The rear bracket of a desktop computer's plug-in card closes the chassis opening, carries the card's board and makes electrical contact with the chassis.

Datum, in mm: x from the flange's underside, y inward from the outer face, z from the flange's lower edge.
- Chassis, PCIe CEM full height: length 120.02; face z 3.17 to 21.59; shoulder at x 112.75, then a centred tongue 10.2 wide. Flange 11.43 outward, 19.05 wide; 4.42 slot for the chassis screw at y -5.08, z 3.17, open downward; 3.05 notch at z 9.15 with ears flared 30 ± 5 degrees.
- Board: 1.57 thick, underside at z 4.44, edge at y 1.9; 3.2 holes at y 6, x 60.6 and 93.2. At most 2.67 may project beneath.
- Load at those holes, toward the outer face: 21 N and 39 N.
- Handled bare-handed, in dry indoor air.
- 20,000 a year.

The chassis fixes most of the outline; what is left to design is how the board is held. I bend two 6 mm wide tabs from the lower edge, so no extra pieces are needed. Reliefs 1 mm wide run 0.45 mm past each bend to keep it from tearing the face. At 39 N the tab's root sees 39 x 1.4 / 0.74 = 74 MPa; DC01 steel yields at 140 MPa or more.

The 0.86 mm sheet is too thin for a good thread, so each hole gets a drawn collar 0.75 mm high. That gives 3.2 turns of M3 and projects 1.61 mm below the board.

20,000 a year pays for a progressive die. The flange bends along the grain, so its inside radius is 0.65 mm; the tabs bend across it at 0.5 mm. The rim and the 5 mm round hole are rounded 0.2 mm for bare hands, then everything is nickel plated, which conducts and resists rust.

The part in FreeCAD (millimetres):

```python
"""Bracket."""

import FreeCAD as App
import Part
from FreeCAD import Vector
from math import cos, radians, sin, tan

SHEET = 0.86
BEND_R, TAB_BEND_R = 0.65, 0.5  # the flange is bent along the strip's grain, the tabs across it
CORNER_R, EDGE_R = 1.91, 0.45
BREAK_R = 0.2  # every cut edge is brushed round before plating
BRACKET_L, FACE_W, BRACKET_W = 120.02, 18.42, 21.59
FACE_Z = BRACKET_W - FACE_W
MID_Z = FACE_Z + FACE_W / 2
NECK_LOW_X, NECK_TOP_X = 2.92, 3.94
FLANGE_W, FLANGE_L = 19.05, 11.43
SLOT_W, SLOT_OUT, SLOT_Z = 4.42, 5.08, FACE_Z  # for the 6-32 chassis screw
NOTCH_W, NOTCH_Z, NOTCH_OUT = 3.05, 9.15, 7.24
EAR_ANGLE, EAR_BEND_R = 15, SHEET / 2
EAR_FLARE = 33  # inside the standard's 30 +- 5, and wide enough to give the die a leg to bend
EAR_L = FLANGE_L - NOTCH_OUT - EDGE_R
SHOULDER_X, TONGUE_W, TIP_L, TIP_ANGLE = 112.75, 10.2, 5.07, 5
TIP_X = BRACKET_L - TIP_L
HOLE_D, HOLE_X = 5, 98
TAB_XS, TAB_W = (60.6, 93.2), 6
TAB_Z = BRACKET_W - 17.15
TAB_ROOT_Z = TAB_Z + TAB_BEND_R
TAB_END_Y, TAB_R = 9.5, 1.27
RELIEF_W, RELIEF_R = 1, 1.27
RELIEF_Z = TAB_ROOT_Z + EDGE_R  # reliefs run past the bend
SCREW_D, SCREW_Y = 3, 6
COLLAR_H = 0.75
MOUNTS = [(x, SCREW_Y) for x in TAB_XS]


def frame(origin, x_dir, normal):
    """The placement of a plane with its x along x_dir and its z along normal."""
    return App.Placement(origin, App.Rotation(x_dir, normal.cross(x_dir), normal))


def outline(plane, corners):
    """A closed wire on plane from corners (u, v, radius); two radii may meet as a half round."""
    points = [Vector(u, v, 0) for u, v, _ in corners]
    rounds = []
    for k, (point, corner) in enumerate(zip(points, corners)):
        radius = corner[2]
        come = (point - points[k - 1]).normalize()
        go = (points[(k + 1) % len(points)] - point).normalize()
        half_turn = come.getAngle(go) / 2
        back = radius * tan(half_turn)
        middle = point + (go - come).normalize() * (radius / cos(half_turn) - radius)
        rounds.append((point - come * back, middle, point + go * back, radius))
    edges = []
    for k, (start, middle, end, radius) in enumerate(rounds):
        last = rounds[k - 1][2]
        if (start - last).Length > 1e-6:
            edges.append(Part.LineSegment(last, start).toShape())
        if radius > 0:
            edges.append(Part.Arc(start, middle, end).toShape())
    wire = Part.Wire(edges)
    wire.Placement = plane
    return wire


def bend(root, width, angle, radius=BEND_R):
    """A bend that starts at root (x onward, z to its inside), and the plane of the inner face after it."""
    section = Part.Face(Part.makePolygon([
        Vector(0, -width / 2, -SHEET),
        Vector(0, width / 2, -SHEET),
        Vector(0, width / 2, 0),
        Vector(0, -width / 2, 0),
        Vector(0, -width / 2, -SHEET),
    ]))
    hinge, axis = Vector(0, 0, radius), Vector(0, -1, 0)
    curve = section.revolve(hinge, axis, angle)
    curve.Placement = root
    after = root.multiply(App.Placement(Vector(0, 0, 0), App.Rotation(axis, angle), hinge))
    return curve, after


def face_edges():
    """The lower and the upper edge of the bracket's face as corners (x, z, radius), from flange to tip."""
    taper_x = SHOULDER_X - (FACE_W - TONGUE_W) / 2
    low = [(BEND_R, 0, 0), (NECK_LOW_X, 0, EDGE_R), (NECK_LOW_X + FACE_Z, FACE_Z, EDGE_R)]
    relief = [(TAB_W / 2, TAB_ROOT_Z, 0), (TAB_W / 2, RELIEF_Z, EDGE_R),
              (TAB_W / 2 + RELIEF_W, RELIEF_Z, EDGE_R), (TAB_W / 2 + RELIEF_W, FACE_Z, RELIEF_R)]
    for x in TAB_XS:
        low += [(x - dx, z, r) for dx, z, r in relief[::-1]] + [(x + dx, z, r) for dx, z, r in relief]
    top = [(BEND_R, FLANGE_W, 0), (NECK_TOP_X, FLANGE_W, EDGE_R), (NECK_TOP_X + BRACKET_W - FLANGE_W, BRACKET_W, EDGE_R)]
    for edge, side in ((low, -1), (top, 1)):
        tongue_z = MID_Z + side * TONGUE_W / 2
        edge += [(taper_x, MID_Z + side * FACE_W / 2, CORNER_R), (SHOULDER_X, tongue_z, EDGE_R), (TIP_X, tongue_z, 0)]
    return low, top


def flange_edges():
    """The lower and the upper edge of the flange as corners (out, z, radius), from the bend into the notch."""
    near, far, slot_top = SLOT_OUT - SLOT_W / 2, SLOT_OUT + SLOT_W / 2, SLOT_Z + SLOT_W / 2
    low = [(BEND_R, 0, 0), (near, 0, EDGE_R), (near, slot_top, SLOT_W / 2), (far, slot_top, SLOT_W / 2),
           (far, 0, EDGE_R), (FLANGE_L, 0, CORNER_R)]
    top = [(BEND_R, FLANGE_W, 0), (FLANGE_L, FLANGE_W, CORNER_R)]
    for edge, side in ((low, -1), (top, 1)):
        edge += [(out, NOTCH_Z + side * NOTCH_W / 2, EDGE_R) for out in (FLANGE_L, NOTCH_OUT)]
    return low, top


def end_plate(plane, length, width, radius):
    """The flat sheet after a bend, with plane on its inner face."""
    wire = outline(plane, [(0, -width / 2, 0), (length, -width / 2, radius), (length, width / 2, radius), (0, width / 2, 0)])
    return Part.Face(wire).extrude(plane.Rotation.multVec(Vector(0, 0, -SHEET)))


face_plane = frame(Vector(0, 0, 0), Vector(1, 0, 0), Vector(0, -1, 0))
flange_plane = frame(Vector(0, 0, 0), Vector(0, -1, 0), Vector(-1, 0, 0))

# Face
low, top = face_edges()
bracket = Part.Face(outline(face_plane, low + top[::-1])).extrude(Vector(0, SHEET, 0))
bracket = bracket.cut(Part.makeCylinder(HOLE_D / 2, SHEET, Vector(HOLE_X, 0, MID_Z), Vector(0, 1, 0)))

# Flange, with the screw slot and the locating notch
curve, after = bend(frame(Vector(BEND_R, 0, FLANGE_W / 2), Vector(-1, 0, 0), Vector(0, -1, 0)), FLANGE_W, 90)
low, top = flange_edges()
flange = Part.Face(outline(flange_plane, low + top[::-1])).extrude(Vector(-SHEET, 0, 0))
bracket = bracket.fuse(curve).fuse(flange)

# The notch's two corners are turned down as locating ears
for side in (-1, 1):
    out, z = FLANGE_L - EAR_L, NOTCH_Z + side * NOTCH_W / 2
    corner = outline(
        flange_plane,
        [(out, z, 0), (FLANGE_L, z, EDGE_R), (FLANGE_L, z + side * EAR_L * tan(radians(EAR_FLARE)), 0)],
    )
    room = Part.Face(corner.translated(Vector(2 * SHEET, 0, 0))).extrude(Vector(-4 * SHEET, 0, 0))
    onward = Vector(0, -sin(radians(EAR_FLARE)), -side * cos(radians(EAR_FLARE)))
    curve, after = bend(frame(Vector(0, -out, z), onward, Vector(1, 0, 0)), FLANGE_L, EAR_ANGLE, EAR_BEND_R)
    ear = curve.fuse(end_plate(after, EAR_L, FLANGE_L, 0)).common(room)
    bracket = bracket.cut(room).fuse(ear)

# Tip of the tongue
curve, after = bend(frame(Vector(TIP_X, 0, MID_Z), Vector(1, 0, 0), Vector(0, -1, 0)), TONGUE_W, TIP_ANGLE)
tip = end_plate(after, BRACKET_L - after.Base.x, TONGUE_W, CORNER_R)
bracket = bracket.fuse(curve).fuse(tip)

# Tabs with tapped collars
for x in TAB_XS:
    curve, after = bend(frame(Vector(x, SHEET, TAB_ROOT_Z), Vector(0, 0, -1), Vector(0, 1, 0)), TAB_W, 90, TAB_BEND_R)
    tab = end_plate(after, TAB_END_Y - after.Base.y, TAB_W, TAB_R)
    bracket = bracket.fuse(curve).fuse(tab)
for x, y in MOUNTS:
    foot = Vector(x, y, TAB_Z - SHEET - COLLAR_H)
    bracket = bracket.fuse(Part.makeCylinder((SCREW_D + SHEET) / 2, COLLAR_H, foot))
    bracket = bracket.cut(Part.makeCylinder(SCREW_D / 2, COLLAR_H + SHEET, foot))
bracket = bracket.removeSplitter().Solids[0]

# Edge break on both sides of the sheet: round the hole, and from the top edge on all round the rim
hole = [e for e in bracket.Edges if isinstance(e.Curve, Part.Circle) and abs(e.Curve.Radius - HOLE_D / 2) < 1e-6]
rim = [e for e in bracket.Edges if e.CenterOfMass.z > BRACKET_W - 1e-5 and e.Length > 2 * SHEET]
result = bracket.makeFillet(BREAK_R, hole + rim)
Part.show(result)
```
